- Five ring magnets sit in the hollow end of a pump shaft that turns at 60,000 rpm. This part keeps them from creeping out.
- Measured inward from the shaft's end face:
  - shaft bore 19.97 mm, 18 mm deep, in stainless steel 304; the shaft is 23 mm outside
  - magnets 20 × 14 × 3 mm, filling the bore from 3 to 18 mm, lightly pressed in
- A fixed stem 13 mm across passes through the middle. The shaft can move 0.2 mm sideways before its safety bearing stops it.
- A fixed support stands 1 mm beyond the shaft's end.
- The magnets repel each other lengthwise, and the bearing preload pushes them toward the open end with a further 30 N.
- High vacuum at 1e-7 mbar; bake-out at 80 °C.
- Yearly need: 600.

A plain ring pressed in behind the last magnet needs no thread or screw, which would add imbalance at 60,000 rpm. It is 3 mm long, so it fills the bore flush with the shaft's end and stays clear of the support 1 mm beyond.

- **Grip:** the outside is 20.02 mm, an interference of 0.05 mm. At speed the shaft's bore grows by only about 8000 × 68² / 193e9 × 20 = 0.004 mm.
- **Material:** 7075-T6 is not magnetic, so it leaves the field beside it alone. It also expands more than the stainless shaft, so the fit tightens in a bake-out.
- **Bore:** 15 mm leaves 1 mm round the fixed stem, five times the shaft's sideways travel, and still covers most of the last magnet's face.
- **Edges:** 0.2 mm chamfers at both ends lead it into the bore, whichever way round it is picked up.

It is turned complete from bar.

The model, in CadQuery:

```python
"""Magnet keeper."""

import cadquery as cq

SHRINK = 0.05
LIGHT_FIT = 0.03
RING_L = 3
ROTOR_RING = (20, 14)
RINGS_BORE = ROTOR_RING[0] - LIGHT_FIT


def ring(d, bore, length, bevel):
    return (
        cq.Workplane("XY")
        .circle(d / 2)
        .circle(bore / 2)
        .extrude(length)
        .edges("%CIRCLE")
        .chamfer(bevel)
    )


result = ring(RINGS_BORE + SHRINK, ROTOR_RING[1] + 1, RING_L, 0.2)
```
